I need the cover for a deck-mounted anchor winch: sun, salt spray, 10,000 a year. Datum: winch centre on the deck, y aft, z up.

Inside are a 127 mm drum at y −28, z 76; a frame x ±59, y −96 to 91, up to z 132; and a shaft to x ±108.5 at y 46, z 76. Rope leaves the drum's top anywhere across x ±45 and runs to a roller at y −287, z 53, which it crosses at z 65. Above its exit goes a lamp lens, 90 × 15 mm, with an 86 × 11.5 mm spigot, shining forward.

M5 screws hold the sides at y ±45, z 12. A base tongue, 102 wide and 3 thick, reaches y −105. In the rear: a 28 × 12.6 mm switch, upright, at x 102, z 52, and a cable gland, 28 mm across, at x 78, z 23, which stays put when the cover lifts. Outside limits: 300 × 260 × 190 mm.

Years of sun rule out ordinary ABS, so the cover is injection moulded in ASA, with an even 3 mm wall. It measures 257 × 211 mm at the deck. The sides lean in by 4.5° and the ends by 6.5°, which is ample draft.

Shoulders 146 mm high cover the shaft ends. The middle rises to 164 mm, and its front corner carries a flat for the lens, above the rope's exit and facing forward and up.

The rope window is 104 × 79 mm, 7 mm wider than the rope's path on each side. Its outer edge is rounded to 1.2 mm where the rope may rub.

The gland's opening runs down to the lower edge, so the cover lifts off with the cable connected. The front edge is recessed 3.5 mm over the tongue, with a 5 mm slot at each end. Four slides in the mould form the openings in the walls.

CAD program (CadQuery, mm):

```python
"""Cover."""

from math import cos, radians, sin, tan
import cadquery as cq

WIDTH, DEPTH, WALL = 257, 211, 3
SIDE_LEAN, END_LEAN, CROWN_Y = 4.5, 6.5, -5
SHOULDERS = (WIDTH / 2, 146, 11, 260, 48, 80, 13)
HUMP = (73, 164, 1, 240, 58, 66, 7)
WINDOW, WINDOW_Z, WINDOW_EDGE = (104, 79, 10), 92, 1.2
SLOT_W, SLOT_H = 5, 26
COVER_SCREW_Y, COVER_SCREW_Z = 45, 12
LENS, LENS_AT, LENS_ANGLE = (90, 15, 2.5), (-72.5, 146.5), 131
SPIGOT = (86, 11.5, 3.5)
SWITCH, SWITCH_X, SWITCH_Z = (28, 12.6, 20), 102, 52  # upright in the rear wall
SHEET = 3
GLAND_D = 20
GLAND_X = 78
GLAND_Z = 23
FLOAT = 0.5
CHEEK_IN = 53


def leaning_block(plane, width, height, lean, reach):
    """A block standing on z = 0, with two sides that lean inwards."""
    half = width / 2
    top = half - height * tan(radians(lean))
    return (
        cq.Workplane(plane)
        .polyline([(-half, 0), (half, 0), (top, height), (-top, height)])
        .close()
        .extrude(reach, both=True)
    )


def vault(sizes, inset):
    half, top, fall, crown, front, rear, edge = sizes
    radius = crown - inset
    body = (
        cq.Workplane(cq.Plane((0, CROWN_Y, top - crown), (1, 0, 0), (0, 1, 0)))
        .moveTo(-half, radius - fall)
        .threePointArc((0, radius), (half, radius - fall))
        .lineTo(half, 0)
        .lineTo(-half, 0)
        .close()
        .revolve(360, (0, 0, 0), (1, 0, 0))
        .intersect(leaning_block("YZ", DEPTH - 2 * inset, top + 5, END_LEAN, WIDTH))
    )
    for way, corner in ((-1, front), (1, rear)):
        body = body.edges(
            cq.selectors.NearestToPointSelector((0, way * DEPTH / 2, top))
        ).fillet(corner - inset)
    return (
        body.intersect(leaning_block("XZ", 2 * (half - inset), top + 5, SIDE_LEAN, DEPTH))
        .edges()
        .filter(lambda e: abs(e.Center().x) > 1 and e.Center().z > 1)
        .fillet(edge - inset)
    )


def cover_body(inset):
    return vault(SHOULDERS, inset).union(vault(HUMP, inset))


def lens_seat():
    """A flat on the hump's front corner."""
    angle = radians(LENS_ANGLE)
    return cq.Plane((0, *LENS_AT), (1, 0, 0), (0, cos(angle), sin(angle)))


def cover_openings():
    """What goes through the cover's walls."""
    window = (
        cq.Workplane("XZ", origin=(0, -70, WINDOW_Z))
        .placeSketch(cq.Sketch().rect(WINDOW[0], WINDOW[1]).vertices().fillet(WINDOW[2]))
        .extrude(70, taper=-0.6)
    )
    slots = (
        cq.Workplane("XZ", origin=(0, -97, 0))
        .rarray(2 * CHEEK_IN + SHEET, 1, 2, 1)
        .rect(SLOT_W, 2 * SLOT_H)
        .extrude(43)
    )
    sheet = (
        cq.Workplane("XZ", origin=(0, -97, 0))
        .rect(2 * CHEEK_IN + SHEET, 2 * (SHEET + FLOAT))
        .extrude(43)
    )
    # switch and battery cable
    switch = (
        cq.Workplane("XZ", origin=(SWITCH_X, 88, SWITCH_Z - 0.15))
        .rect(SWITCH[1] + 0.3, SWITCH[0] + 0.5)
        .extrude(-52)
    )
    cable = (
        cq.Workplane("XZ", origin=(GLAND_X, 88, 0))
        .slot2D(2 * GLAND_Z + GLAND_D + 9, GLAND_D + 9, 90)
        .extrude(-52)
    )
    screws = (
        cq.Workplane("YZ")
        .pushPoints([(-COVER_SCREW_Y, COVER_SCREW_Z), (COVER_SCREW_Y, COVER_SCREW_Z)])
        .circle(3)
        .extrude(WIDTH, both=True)
    )
    return window, slots, sheet, switch, cable, screws


def lens_openings():
    """The lens's recess, and the opening for its spigot."""
    seat = lens_seat()
    recess = cq.Workplane(seat).rect(LENS[0] + 0.4, 2 * LENS[1]).extrude(WALL)
    opening = cq.Workplane(seat).rect(SPIGOT[0] + 0.3, SPIGOT[1] + 0.3).extrude(-(WALL + 1))
    return recess, opening


cavity = cover_body(WALL)
cover = cover_body(0).cut(cavity)
for cut in (*cover_openings(), *lens_openings()):
    cover = cover.cut(cut)


def on_window_rim(edge):
    """Whether an edge runs round the window on the cover's outside."""
    centre = edge.Center()
    return (
        abs(centre.x) < WINDOW[0] / 2 + 1
        and centre.y < 0
        and abs(centre.z - WINDOW_Z) < WINDOW[1] / 2 + 1
        and edge.distance(cavity.val()) > WALL - 0.2
    )


result = cover.edges().filter(on_window_rim).fillet(WINDOW_EDGE)
```
